Under the parcel in our classroom robot lies a plug that must be pulled before the top can come off, so the bay needs a floor that lifts out.

Datum: the floor's underside at the robot's centre, front at -y. The bay is 60 mm wide and runs from y -16.8 to y 27.2. A ledge 1.7 mm wide at each of those ends carries the floor at z 0. A post at (0, 23) has a pilot hole for a 2.2 mm screw. Leads pass 1 mm below, so nothing may hang down. The lid's underside is at z 25.5, and a parcel 20 mm high must fit between. The parcel weighs 100 g. Make 200 a year.

A flat plate does this job, so it is printed flat in PLA with nothing to support. It measures 59.4 x 43.4 mm, which leaves 0.3 mm all round, and its lower edges are chamfered so that it drops in easily.

It spans 40.6 mm between the ledges. At 1.5 mm thick the parcel's 1 N bends it with about 0.5 MPa, and a thumb's 20 N with 20 x 40.6/4 / (59.4 x 1.5²/6) = 9 MPa, still far below what PLA stands. It leaves 24 mm under the lid for the 20 mm parcel.

One 2.5 mm hole clears the screw at the rear. A notch in the front edge is there to lift the floor by. If it ends at y -15.1, just where the ledge below it ends, a nail meets the ledge and can't get under the floor. So the notch is 14 mm wide and runs back to y -7, which leaves 8.1 mm open behind the ledge for a fingertip. The floor is 45.4 mm wide beside it, and a thumb's 20 N at the notch's end bends it there with 20 x 8.1 x 32.5/40.6 / (45.4 x 1.5²/6) = 8 MPa, less than in the middle.

The part in build123d (millimetres):

```python
"""Cargo floor. Lies on the bay's two ledges, over the plugs; a notch in front runs back past the ledge and takes a fingertip. Origin: on the underside, at the robot's centre"""

from build123d import *

MOUTH = 0.3
CLEAR_22 = 2.5
BAY_W, BAY_FRONT = 60, -18.5
LEDGE = 1.7
BAY_HEEL = 27.2
CARGO_T = 1.5
CARGO_SCREW_Y = 23
CARGO_NOTCH, CARGO_NOTCH_END = 14, -7  # its width, and how far back it runs
BASE = (Align.CENTER, Align.CENTER, Align.MIN)

toe = BAY_FRONT + LEDGE
with BuildPart() as floor:
    with BuildSketch():
        with Locations((0, (toe + BAY_HEEL) / 2)):
            RectangleRounded(BAY_W - 2 * MOUTH, BAY_HEEL - toe - 2 * MOUTH, 1)
    extrude(amount=CARGO_T)
    chamfer(floor.edges().group_by(Axis.Z)[0], MOUTH)
    with Locations((0, toe)):
        Box(CARGO_NOTCH, 2 * (CARGO_NOTCH_END - toe), CARGO_T, align=BASE, mode=Mode.SUBTRACT)
    with Locations((0, CARGO_SCREW_Y)):
        Cylinder(CLEAR_22 / 2, CARGO_T, align=BASE, mode=Mode.SUBTRACT)

result = floor.part
```
